A posable toy dog's leg is split lengthwise; this is the half that faces the body. The same piece must suit front, rear, left and right: 800,000 a year.

Datum: the leg's pivot in the plane of the split, y outward, z up. The outer half brings:

- a hollow thigh, open at y=−2.3, an oval 14.3 × 18.2 mm centred at z=−2.2, with a rebate 1.05 mm deep inside a 1.05 mm rim;
- a pivot shoulder 9.3 mm across, centred on the datum;
- two stiffening ribs, 5.8 mm wide overall, through the waist, which ends at z=−11.4, and on to z=−14.6, where they stand up to 1.25 mm past the split, toward the body;
- a shin, 12.1 × 13.2 mm at z=−16, with a 2.2 mm hole at its centre;
- a paw, 19.9 mm across at z=−26.6, cut flat at z=−29.4;
- a 4.8 mm axle at z=−26.2, ending at y=−6.8 and cored for a 2 × 6 mm screw. It carries a roller 14 mm across and 12.2 mm wide.

The paw may be pulled sideways with 67 N.

Symmetry fore and aft lets one mould serve all four places. The material is ABS with 1.3 mm walls, drawn sideways.

The piece completes shin and paw, then runs up as a flat tongue that closes the thigh as far as the pivot. The tongue is 1 mm thick, lies in the rebate with 0.15 mm round it, and forks round the pivot shoulder with a 9.7 mm cut-out. The fork ends at z=−1; above it a slot about 1 mm wide round the shoulder stays open toward the body. A notch at the top of the shin lets the outer half's ribs through, since they carry the sideways load past the waist.

One screw closes the leg. It sits in a 4.3 mm well, on a 1 mm floor, and runs 5 mm into the axle. The axle's end enters a socket 5 mm across and 0.5 mm deep, so the axle is held at both ends. A 7.2 mm boss surrounds this and stands a little below the sole. The shin's pin, 2.1 mm across and 2.5 long, stops the halves turning about that single screw.

CAD program (CadQuery, mm):

```python
"""Inner leg half."""

from math import radians, tan
import cadquery as cq

THIN_WALL = 1.3
RIB = 1.0
DRAFT = 1.0
GAP = 0.1  # round a piece that is let into another
REACH = 40  # a cut or a rib that runs right through
CLEAR_D = 2.4
THIGH_Z = -2.2
THIGH_R = 9.1
THIGH_WIDE = 14.3
THIGH_RIM = -2.3
WAIST_WIDE = 8.4
WAIST_Z = (-8.0, -11.4)
SHIN_Z, SHIN_R, SHIN_WIDE = -16.0, 6.6, 12.1
REBATE_WALL, FORK_Z, FORK_NECK = 1.05, -1.0, 4.4  # what is left of the thigh's rim beside the tongue, whose fork ends beside the pivot
LEG_BLEND = 1.5  # between shin and paw
PAW_Z, PAW_R, SOLE_Z, SOLE_R, PAW_BOSS_D = -26.6, 9.95, -29.4, 0.4, 7.2  # the screw's boss stands a little proud of the sole
ROLLER_Z = -26.2
ROLLER_WIDE = 12.2
AXLE_D = 4.8
AXLE_SOCKET = 0.5
PAW_WELL_D = 4.3
PAW_WELL_Y = -7.8
LEG_DISC_D = 9.3
SHIN_PIN_D, SHIN_PIN_LONG = 2.2, 2.5  # clocks the halves
Y = cq.Vector(0, 1, 0)


def pin(spot, way, d, length, draft=DRAFT):
    """A round boss, or its hole: d across at the spot, and widening by the draft along way."""
    if draft:
        return cq.Solid.makeCone(d / 2, d / 2 + length * tan(radians(draft)), length, spot, way)
    return cq.Solid.makeCylinder(d / 2, length, spot, way)


def block(xs, ys, zs):
    """A box between two values of each of x, y and z."""
    size = [abs(b - a) for a, b in (xs, ys, zs)]
    return cq.Workplane("XY", origin=(min(xs), min(ys), min(zs))).box(*size, centered=False)


def wide(size):
    return -size / 2, size / 2


def bulge(z, r, width):
    """Half of a ball that is flattened sideways; it stands on the plane at y = 0, toward -y."""
    profile = cq.Workplane("XZ", origin=(0, 0, z))
    if width != 2 * r:
        profile = profile.ellipseArc(width / 2, r, 0, 180, startAtCurrent=False)
    else:
        profile = profile.moveTo(r, 0).threePointArc((0, r), (-r, 0))
    return profile.close().revolve(180, (0, 0, 0), (1, 0, 0))


def shin_and_paw(wall=0.0):
    return bulge(SHIN_Z, SHIN_R - wall, SHIN_WIDE - 2 * wall), bulge(PAW_Z, PAW_R - wall, 2 * (PAW_R - wall))


def cut_sole(leg):
    """A half of a leg, cut off flat at the sole, with the outer edge rounded."""
    return (
        leg.cut(block(wide(REACH), wide(REACH), (SOLE_Z - REACH, SOLE_Z)))
        .faces("<Z")
        .edges("%CIRCLE")
        .fillet(SOLE_R)
    )


def tongue(thick=RIB):
    """The tongue of the inner half, which closes the thigh with a flat face as far as the pivot."""
    inset = REBATE_WALL + 1.5 * GAP
    neck = (THIGH_RIM, THIGH_RIM + thick)
    plane = cq.Workplane("XZ", origin=(0, THIGH_RIM, 0))
    return (
        plane.center(0, THIGH_Z)
        .ellipse(THIGH_WIDE / 2 - inset, THIGH_R - inset)
        .extrude(-thick)
        .union(block(wide(FORK_NECK), neck, (WAIST_Z[1] - RIB, THIGH_Z)))
        .cut(block(wide(REACH), wide(REACH), (FORK_Z, FORK_Z + REACH)))
        .cut(cq.Workplane("XZ").circle(LEG_DISC_D / 2 + 2 * GAP).extrude(REACH / 2, both=True))
    )


top, shoulder = WAIST_Z[1] - GAP, cq.Vector(0, -ROLLER_WIDE / 2 - 2 * GAP, ROLLER_Z)
shin, paw = shin_and_paw()

shin_room, paw_room = shin_and_paw(THIN_WALL)
room = (
    shin_room.union(paw_room)
    .cut(block(wide(REACH), wide(REACH), (top - THIN_WALL, REACH)))
    .cut(pin((0, 0, SHIN_Z), -Y, SHIN_PIN_D + 0.6, 8))
)

boss = paw.intersect(cq.Workplane(obj=pin(shoulder, -Y, PAW_BOSS_D, 5)))

# The line in which the leg's bulges run into each other is blended
leg = (
    cut_sole(paw)
    .union(shin)
    .edges()
    .filter(lambda edge: edge.geomType() == "BSPLINE" and edge.BoundingBox().ylen > GAP)
    .fillet(LEG_BLEND)
)
leg = (
    leg.cut(room)
    .union(boss)
    .cut(block(wide(REACH), (THIGH_RIM, REACH), (top, REACH)))  # the shin runs up to the thigh's inner face
    .cut(block(wide(WAIST_WIDE - 2 * THIN_WALL + 4 * GAP), (THIGH_RIM + RIB, REACH), (top - 2 * THIN_WALL, top)))  # lets the ribs through
    .union(tongue())
    .union(pin((0, 0, SHIN_Z), Y, SHIN_PIN_D - GAP, SHIN_PIN_LONG, -2 * DRAFT))
    .cut(pin(shoulder, -Y, AXLE_D + 2 * GAP, AXLE_SOCKET, 0))
    .cut(pin(shoulder, -Y, CLEAR_D, 3, 0))
    .cut(pin((0, PAW_WELL_Y, ROLLER_Z), -Y, PAW_WELL_D, 4))
)

result = leg
```
